- First nozzle of a three-stage vacuum ejector: turns compressed air of 4 to 7 bar into a supersonic jet.
- Air use: at most 125 Nl/min each at 6 bar.
- Datum: the face of the air manifold; distances run downstream.
- Upstream, the manifold has a seat 10 mm in diameter and 13 deep. Supply breaks into its side from 5.4 mm deep, and its lead-in takes the first 1 mm. An O-ring 7.5 x 1.5 must seal between.
- Downstream, the next nozzle starts at 8 mm, with a 12 H7 socket and an outside of 14.94. The two stay joined for good.
- In that socket, two 6 mm suction windows are centred at 22.5 mm, and a funnel 5.5 mm wide at its mouth starts at 28 mm.
- The whole slides through a 15.5 mm guide bore.
- 1,000 a year.

The throat sets the air bill. At 1.3 mm it passes 11.8 x 1.33 x 7 = 110 Nl/min at 6 bar. A cone then opens to 2 mm over 3 mm; the area ratio of 2.4 suits about Mach 2.4.

The piece is round throughout, so I turn it from 6061-T6 and ream the small cone. A 5 mm feed bore runs up to a throat only 1 mm long, which spares a deep 1.3 mm hole.

The inlet spigot is 9.94 mm and 6 mm long, with its ring groove between 1.9 and 4.1 mm, inside the sealing band. At the other end a 12.03 mm spigot presses 6 mm into the next socket, up to a shoulder.

The nose tapers from 9 to 3.6 mm so that suction air can pass round it from the windows. It ends at 25 mm, 3 mm short of the funnel, with a 0.8 mm wall at the tip.

CAD program (build123d, mm):

```python
"""Jet nozzle."""

import math
from build123d import *

LEAD = 0.4
GLAND_DEPTH = 1.2
GLAND_W = 2.15
CARTRIDGE_BORE = 15
INLET_D = 10
PLAY = 0.06
INLET_L = 6
PLUG_L = 6
STAGES = (8, 40, 76)
JOINTS = (12, 12.5, 13)
JOINT_PRESS = 0.03
JET_FEED_D, JET_THROAT_D, JET_THROAT_L, JET_EXIT_D, JET_CONE = 5, 1.3, 1, 2, 3  # a Laval nozzle for Mach 2.4
JET_NOSE, JET_CHAMFER = (9, 3.6, 11), 1  # root, tip and length; the barrel's lead-in


def rounded(points, plane=Plane.XY):
    """A face through corners (x, y) or (x, y, radius)."""
    with BuildSketch() as face:
        Polygon(*[p[:2] for p in points], align=None)
        for x, y, r in (p for p in points if len(p) == 3):
            fillet(face.vertices().sort_by_distance((x, y, 0))[0], r)
    return plane * face.sketch


def turned(points):
    """The half section of a round piece, from corners (diameter, z) or (diameter, z, radius)."""
    return rounded([(p[0] / 2, *p[1:]) for p in points], Plane.XZ)


def gland(bore, z):
    """The half section of an O-ring groove that starts at z, on a spigot for that bore."""
    root = bore - 2 * GLAND_DEPTH
    return turned([(root, z), (bore, z), (bore, z + GLAND_W), (root, z + GLAND_W)])


def funnel(mouth, bore):
    """Depth of a 60 degree funnel."""
    return (mouth - bore) / 2 / math.tan(math.radians(30))


BARREL_D = CARTRIDGE_BORE - PLAY
INLET_SPIGOT_D = INLET_D - PLAY
INLET_GLAND = -(INLET_L + GLAND_W) / 2
JET_TIP = STAGES[0] + PLUG_L + JET_NOSE[2]
JET_FEED_END = JET_TIP - JET_CONE - JET_THROAT_L - funnel(JET_FEED_D, JET_THROAT_D)
JET_INLET_END = [(INLET_SPIGOT_D - 2 * LEAD, -INLET_L), (INLET_SPIGOT_D, LEAD - INLET_L), (INLET_SPIGOT_D, 0), (BARREL_D - 2 * JET_CHAMFER, 0), (BARREL_D, JET_CHAMFER)]


def spigot(joint, shoulder):
    """Corners of a nozzle's outside, from its shoulder over the spigot that is pressed into the next socket."""
    d, end = joint + JOINT_PRESS, shoulder + PLUG_L
    return [(BARREL_D, shoulder), (d, shoulder), (d, end - 2 * LEAD), (d - 2 * LEAD, end)]


def jet_nose():
    root, tip, _ = JET_NOSE
    return [*spigot(JOINTS[0], STAGES[0]), (root, STAGES[0] + PLUG_L), (tip, JET_TIP)]


passage = [(JET_EXIT_D, JET_TIP), (JET_THROAT_D, JET_TIP - JET_CONE), (JET_THROAT_D, JET_TIP - JET_CONE - JET_THROAT_L), (JET_FEED_D, JET_FEED_END),
           (JET_FEED_D, 2 * LEAD - INLET_L), (JET_FEED_D + 4 * LEAD, -INLET_L)]
with BuildPart() as jet:
    revolve(turned([*JET_INLET_END, *jet_nose(), *passage]), Axis.Z)
    revolve(gland(INLET_D, INLET_GLAND), Axis.Z, mode=Mode.SUBTRACT)

result = jet.part
```
